Two of these a year tie the mast of a small robot to its frame, one low down and one at the top. The mast stands beside the frame's rail without touching it.

- The frame rail is level, 15 mm wide, and offers its top face.
- The mast is upright, 15 mm square, and offers a side face square to the rail's length.
- The planes of these two faces meet in a line. Measured along that line, the rail's centre is at 0 and the mast's centre at 26 mm, to the left as one looks at the mast's face.
- Each face has a slot along its centre for M3 slot nuts.
- With the mast raised, a 1 g jolt on 0.5 kg at its head comes to about 20 N at the upper bracket, in any level direction.
- Indoor use; fitted with a hex key.

Two faces at right angles with centres 26 mm apart call for an angle whose holes are staggered. It is laser-cut from 2 mm 5052-H32 and folded once, with a 2 mm inside radius that this alloy takes well.

The width is 40 mm: the 26 mm offset plus 7 mm beyond each hole. Each leg is 20 mm long, with its 3.4 mm hole 13 mm from the outer corner. The head of an M3 screw then clears the bend.

A pull of 20 N at the hole gives 20 x 13 = 260 N mm at the bend. If only 14 mm of the width works, the section modulus is 14 x 2² / 6 = 9.3 mm³ and the stress 28 MPa. The sheet yields at about 190 MPa.

The free corners are rounded to 2 mm, since hands work around them.

CAD program (build123d, mm):

```python
"""Mast bracket. x runs along the rail from the mast's face, z up the mast from the rail's top face.
y = 0 is midway between their centres: the rail's is at y = 13, the mast's at y = -13."""

from build123d import *

M3_CLEAR = 3.4
POST_Y = 98
SHEET, BEND_R = 2, 2
BRACKET_LEG, BRACKET_W, BRACKET_HOLE = 20, 14, 13
MAST_Y = 72


def bent_section(a, b):
    """An angle with legs a and b along x and y from its outer corner."""
    with BuildSketch() as section:
        Polygon((0, 0), (a, 0), (a, SHEET), (SHEET, SHEET), (SHEET, b), (0, b), align=None)
        fillet(section.vertices().sort_by_distance((SHEET, SHEET, 0))[0], BEND_R)
        fillet(section.vertices().sort_by_distance((0, 0, 0))[0], BEND_R + SHEET)
    return section.sketch


width = BRACKET_W + POST_Y - MAST_Y
shift = (POST_Y - MAST_Y) / 2

section = bent_section(BRACKET_LEG, BRACKET_LEG)
with BuildPart() as part:
    with BuildSketch(Plane.XZ):
        add(section)
    extrude(amount=width / 2, both=True)
    ends = [e for e in part.edges() if abs(e.length - SHEET) < 1e-6 and max(e.center().X, e.center().Z) > BRACKET_LEG - 1e-6]
    fillet(ends, 2)
    with Locations((BRACKET_HOLE, shift, 0), Pos(0, -shift, BRACKET_HOLE) * Rot(0, 90, 0)):
        Hole(M3_CLEAR / 2)

result = part.part
```
